- Job: the grip and backbone of a gimbal control handle.
- Datum: handle axis; z up from its foot, y rearward. Ends seat at z 12.5 and 146.5.
- Top end: M2 at x ±13.5, y ±4.5. Bottom end: M2 at y −4.5, M2.5 from the sides at y 3.5, z 15.8.
- Control pod: seam y −10.5, above z 97; four 1.7 mm screws through the web from behind, x ±9.4, z 103.2 and 142. Rear housing: seam y 10.5, above z 120.5.
- Battery tray: 21.5 wide, z 18.5–104.4, seat y −7.5, M2 at z 42 and 78. Cover: z 18–108, behind y 2.7.
- Release: 10 wide, bottom rear.
- Focus wheel: Ø26, axis y 9.5, z 113–119.5; carrier M2 at x ±6, z 125, pegs Ø1.9 at x ±7, z 121.8.
- Rails: seat x ±15.5; M3 y 3, dowels Ø3 y −4.5; z 133 ±5.5.
- Front pad: z 18.5–96.7.
- Loads: 70 N at either end, any direction; 150 N along each rail.
- Grip within 38 × 48. Outdoors. 3,000 a year.

The tray needs a long room that no cutter reaches from the ends, so the body is sawn from a hollow 6061-T6 extrusion, then milled, tapped and anodised. The section is two half rounds of 16.5 mm radius with an 8 mm flat between them: 33 × 41 mm.

The room is 23 mm wide, which leaves 5 mm side walls for the end screws. A 3 mm web closes its front and carries tray, wheel carrier and pod. Windows in the web let plugs and leads through.

Near z = 101 the door, pod opening and web window overlap. The two side walls left there see about 32 MPa from 70 N sideways at the bottom, with the top held.

The extruded room is too coarse to locate the bottom end, so a seat of 23.4 × 18 mm is skimmed there. Scoops 1 mm deep beside the door let fingers lift the cover. Rebates 1.5 mm deep guide its edges.

The part in CadQuery (millimetres):

```python
"""Body."""

import cadquery as cq
from math import radians, sqrt, tan

RADIUS, FLAT = 16.5, 8
CAP_H, FLANGE_T, BODY_L = 9.5, 3, 134
BODY_Z0 = CAP_H + FLANGE_T
BODY_Z1 = BODY_Z0 + BODY_L
TOP_Z = BODY_Z1 + FLANGE_T
SEAM_Y = 10.5  # pod and rear housing sit on the body this far from the axis
GAP = 0.2
ROOM_X, ROOM_Y, ROOM_R, WEB_T, CHANNEL_R = 11.5, 17.5, 9.5, 3, 13
WEB_Y = WEB_T - SEAM_Y
WEB_WINDOWS = [(22, 106.5, 119.5), (14, 98.5, 112), (20, 127.5, 139), (14, 127.5, 152)]  # width, from, to: for the board's parts and plugs
POCKET_R = 2.5
PAD_Y = -4.5
PAD_Z0 = 18.5
PAD_Z1 = 96.7
POD_Z0 = 97.1
PAD_R = 5
PAD_DEPTH = 1.5
BAY_Y, BAY_Z0, BAY_Z1, BAY_R = 2.7, 18, 108, 6
REBATE_W, REBATE_L, REBATE_DEPTH = 29.3, 77, 1.5  # in the bay's walls, for the cover's lips
SEAT_W = 23.4
SEAT_L = 18
SEAT_R = 5.5
SEAT_Y = 3
SCOOP_X, SCOOP_Y, SCOOP_Z = 21.5, 3.4, (29.5, 47.5)  # centre line of the finger scoops, which have the bay's radius
COVE_R, COVE_Z, COVE_ANGLE = 21.4, 113.2, 56  # centre line of the cove under the wheel
SLOT_X, SLOT_Y, SLOT_Z0, SLOT_Z1 = 14, 2.5, 112.2, 120.3  # room for the wheel
SIDE_SCREW_Y, SIDE_SCREW_Z, SIDE_BORE_D, SIDE_BORE_DEPTH = 3.5, 15.8, 4.8, 2.6
M25_CLEAR = 2.9
M3_CLEAR = 3.4
TAPPING_CLEAR = 2
DOWEL_PLAY = 0.03
END_SCREWS = [(x, y) for x in (-13.5, 13.5) for y in (-4.5, 4.5)]
BOTTOM_SCREWS = [(x, y) for x, y in END_SCREWS if y < 0]  # the side screws take the place of the rear pair
END_TAP = 4.8
END_DRILL = 5.5
SPIGOT_PLAY = 0.15
RAIL_Z = 133
RAIL_L = 26
RAIL_SINK = 1
RAIL_FOOT_W = 17.6
RAIL_END_W = 6.4
RAIL_END_ANGLE = 36
RAIL_PLAY = 0.2
RAIL_X = RADIUS - RAIL_SINK
RAIL_SCREWS = [(3, -5.5), (3, 5.5)]
RAIL_PINS = [(-4.5, -5.5), (-4.5, 5.5)]
RAIL_PIN_D = 3
POD_SCREWS = [(x, z) for x in (-9.4, 9.4) for z in (103.2, 142)]
CARRIER_SCREWS = [(-6, 125), (6, 125)]
CARRIER_PEGS = [(-7, 121.8), (7, 121.8)]
PEG_HOLE = 2
CRADLE_SCREWS = [(0, 42), (0, 78)]
RELEASE_W = 10
RELEASE_PLAY = 0.2
AXLE_Y = 9.5
NOTCH_W = RELEASE_W + 2 * (RELEASE_PLAY + SPIGOT_PLAY)
BAY_Z = (BAY_Z0 + BAY_Z1) / 2


def column(radius, z0=0, z1=TOP_Z + CAP_H):
    """The handle's section at that radius, from z0 to z1."""
    return (
        cq.Workplane("XY", origin=(0, 0, z0))
        .slot2D(FLAT + 2 * radius, 2 * radius, 90)
        .extrude(z1 - z0)
    )


def panel(y0, y1, z0, z1, corner=0):
    """A panel's outline as seen from the side, run through the handle: rounded at y0."""
    part = cq.Workplane("XY", origin=(0, (y0 + y1) / 2, (z0 + z1) / 2)).box(4 * RADIUS, abs(y1 - y0), z1 - z0)
    if corner:
        part = part.edges("|X and >Y" if y0 > y1 else "|X and <Y").fillet(corner)
    return part


def room():
    return (
        cq.Workplane("XY", origin=(0, (WEB_Y + ROOM_Y) / 2, BODY_Z0))
        .rect(2 * ROOM_X, ROOM_Y - WEB_Y)
        .extrude(BODY_L)
        .edges("|Z and >Y").fillet(ROOM_R)
        .edges("|Z and <Y").fillet(0.5)
    )


def channel():
    x = sqrt(CHANNEL_R ** 2 - (SEAM_Y - FLAT / 2) ** 2)
    return (
        cq.Workplane("XY", origin=(0, 0, BODY_Z0))
        .moveTo(-x, -SEAM_Y)
        .threePointArc((0, -FLAT / 2 - CHANNEL_R), (x, -SEAM_Y))
        .close()
        .extrude(BODY_L)
        .edges("|Z").fillet(1)
    )


def rail_outline(width, more=0):
    """The rail seen from its face, cut to that width."""
    x, y, end = width / 2 + more, RAIL_L / 2 + more, RAIL_END_W / 2 + more * tan(radians(RAIL_END_ANGLE / 2))
    side = y - (x - end) * tan(radians(RAIL_END_ANGLE))
    return [(x, side), (end, y), (-end, y), (-x, side), (-x, -side), (-end, -y), (end, -y), (x, -side)]


def rail_seat():
    """The pocket that locates a rail; it runs out at the top of the body."""
    runout = (
        cq.Workplane("YZ", origin=(RAIL_X, 0, RAIL_Z + RAIL_L / 2))
        .rect(RAIL_END_W + 2, 4)
        .extrude(RAIL_SINK)
    )
    return (
        cq.Workplane("YZ", origin=(RAIL_X, 0, RAIL_Z))
        .polyline(rail_outline(RAIL_FOOT_W, RAIL_PLAY)).close()
        .extrude(RAIL_SINK)
        .edges("|X").fillet(1.5)
        .union(runout)
    )


def pad_bed():
    return (
        panel(PAD_Y, -2 * RADIUS, PAD_Z0, PAD_Z1, PAD_R)
        .cut(column(RADIUS - PAD_DEPTH))
        .faces(cq.selectors.NearestToPointSelector((0, -RADIUS, (PAD_Z0 + PAD_Z1) / 2)))
        .edges()
        .fillet(PAD_DEPTH)
    )


def scoop():
    z0, z1 = SCOOP_Z
    c = BAY_R * sqrt(0.5)
    return (
        cq.Workplane("XZ", origin=(SCOOP_X, SCOOP_Y, 0))
        .moveTo(0, z0 - BAY_R)
        .threePointArc((c, z0 - c), (BAY_R, z0))
        .lineTo(BAY_R, z1)
        .threePointArc((c, z1 + c), (0, z1 + BAY_R))
        .close()
        .revolve(360, (0, 0, 0), (0, 1, 0))
    )


body = column(RADIUS, BODY_Z0, BODY_Z1).cut(room()).cut(channel())

# openings for pod, rear housing and battery cover; the pad's bed
body = (
    body.cut(panel(-SEAM_Y, -30, POD_Z0, TOP_Z))
    .cut(panel(SEAM_Y, 30, SLOT_Z0, TOP_Z))
    .cut(panel(BAY_Y, 30, BAY_Z0, BAY_Z1, BAY_R))
    .cut(pad_bed())
)
wheel_slot = (
    cq.Workplane("XZ", origin=(0, SLOT_Y, (SLOT_Z0 + SLOT_Z1) / 2))
    .rect(2 * SLOT_X, SLOT_Z1 - SLOT_Z0)
    .extrude(-RADIUS)
    .edges("|Y").fillet(POCKET_R)
)
rebate = (
    cq.Workplane("XZ", origin=(0, BAY_Y, BAY_Z))
    .rect(REBATE_W, REBATE_L)
    .extrude(REBATE_DEPTH)
    .edges("|Y").fillet(POCKET_R)
)
end_seat = (
    cq.Workplane("XY", origin=(0, SEAT_Y, BODY_Z0))
    .rect(SEAT_W, SEAT_L)
    .extrude(BAY_Z0 + GAP - BODY_Z0)
    .edges("|Z").fillet(SEAT_R)
)
# notch for the release
notch = cq.Workplane("XZ", origin=(0, AXLE_Y, BAY_Z0)).rect(NOTCH_W, 2 * BAY_Z0).extrude(-RADIUS)
body = body.cut(wheel_slot).cut(rebate).cut(end_seat).cut(notch)

# finger scoops, and the cove under the wheel
body = body.cut(scoop()).cut(scoop().mirror("YZ"))
cove = (
    cq.Workplane("XZ")
    .moveTo(COVE_R, 0)
    .circle(BAY_R)
    .revolve(2 * COVE_ANGLE, (0, 0, 0), (0, 1, 0))
    .rotate((0, 0, 0), (0, 0, 1), 90 - COVE_ANGLE)
    .translate((0, FLAT / 2, COVE_Z))
)
cove_ends = (
    cq.Workplane("XY", origin=(0, FLAT / 2, COVE_Z))
    .polarArray(COVE_R, 90 - COVE_ANGLE, 2 * COVE_ANGLE, 2)
    .sphere(BAY_R)
)
body = body.cut(cove).cut(cove_ends)

# windows and holes in the web
for width, z0, z1 in WEB_WINDOWS:
    body = body.cut(
        cq.Workplane("XZ", origin=(0, WEB_Y, (z0 + z1) / 2))
        .rect(width, z1 - z0)
        .extrude(WEB_T)
        .edges("|Y").fillet(POCKET_R)
    )
for places, d in (
    (POD_SCREWS, TAPPING_CLEAR),
    (CARRIER_PEGS, PEG_HOLE),
    (CARRIER_SCREWS + CRADLE_SCREWS, 2),  # M2
):
    body = body.cut(cq.Workplane("XZ", origin=(0, WEB_Y, 0)).pushPoints(places).circle(d / 2).extrude(WEB_T))

# rail seats, with their holes through both walls
body = body.cut(rail_seat()).cut(rail_seat().mirror("YZ"))
for places, d in ((RAIL_SCREWS, M3_CLEAR), (RAIL_PINS, RAIL_PIN_D + DOWEL_PLAY)):
    body = body.cut(
        cq.Workplane("YZ", origin=(-RADIUS, 0, RAIL_Z)).pushPoints(places).circle(d / 2).extrude(2 * RADIUS)
    )

# side screws
for side in (1, -1):
    for d, depth in ((SIDE_BORE_D, SIDE_BORE_DEPTH), (M25_CLEAR, RADIUS - ROOM_X + 1)):
        body = body.cut(
            cq.Workplane("YZ", origin=(side * RADIUS, SIDE_SCREW_Y, SIDE_SCREW_Z))
            .circle(d / 2)
            .extrude(-side * depth)
        )

# end screws
for z, way, screws in ((BODY_Z1, -1, END_SCREWS), (BODY_Z0, 1, BOTTOM_SCREWS)):
    for d, depth in ((2, END_TAP), (1.6, END_DRILL)):  # M2
        body = body.cut(
            cq.Workplane("XY", origin=(0, 0, z)).pushPoints(screws).circle(d / 2).extrude(way * depth)
        )

result = body
```
